A truck's rear axle hangs on a steel sleeve that rocks by 2 degrees each way round a fixed pin. One bearing bush is needed at each end of the sleeve, 40 a year in all.

Measured from the sleeve's end face:

- Seat in the sleeve: bored 70 mm, 26 mm deep; the sleeve is 90 mm outside.
- Pin: hardened and ground, 59.85 mm.
- A fixed plate faces the sleeve's end, 5 mm away.
- Grease comes out of a 4 mm hole in the pin, 12.5 mm inside the end face.
- Radial load: up to 18.3 kN, mostly standing still.
- Thrust against the plate: 5 kN, when both wheels pull at their peak.
- Dusty, greased by hand.

Slow rocking under a steady load never builds an oil film, so I choose greased phosphor bronze on the hardened pin. The bush is turned from cast tube in one chucking, which keeps bore and seat concentric.

It is 25 mm long behind its flange. With the flange's 4.5 mm, and less chamfers and groove, some 23 mm of bore carry the load: 18,300 / (60 × 23) = 13 MPa.

The outside is 0.08 mm over the 70 mm seat, for a press fit. The bore is made 60 mm and closes slightly, which still leaves running play.

A flange 84 mm across and 4.5 mm thick takes the thrust at about 2 MPa and leaves 0.5 mm to the plate. A groove 4 mm wide and 1.5 deep lies exactly over the pin's outlet and carries grease all round.

The part in FreeCAD (millimetres):

```python
"""Bush."""

import FreeCAD as App
import Part
from FreeCAD import Vector

UP = Vector(0, 0, 1)
LEAD_IN = 1
BUSH_BORE, BUSH_D, BUSH_L, BUSH_FLANGE, BUSH_PRESS = 60, 70, 25, 4.5, 0.08
GROOVE_W, GROOVE_DEPTH = 4, 1.5  # for grease


def turned(*points):
    """Revolves (radius, z) points about Z."""
    corners = [Vector(r, 0, z) for r, z in points]
    section = Part.Face(Part.makePolygon(corners + corners[:1]))
    return section.revolve(Vector(0, 0, 0), UP, 360)


def bush_section(length):
    r, seat, c = BUSH_BORE / 2, (BUSH_D + BUSH_PRESS) / 2, LEAD_IN
    return [
        (r + c, -length),
        (BUSH_D / 2 - c / 2, -length),
        (seat, c - length),
        (seat, 0),
        (BUSH_D / 2 + 7, 0),
        (BUSH_D / 2 + 7, BUSH_FLANGE),
        (r + c, BUSH_FLANGE),
        (r, BUSH_FLANGE - c),
        (r, c - length),
    ]


bush = turned(*bush_section(BUSH_L))
groove = Part.makeCylinder(BUSH_BORE / 2 + GROOVE_DEPTH, GROOVE_W, Vector(0, 0, -(BUSH_L + GROOVE_W) / 2), UP)

result = bush.cut(groove)
Part.show(result)
```
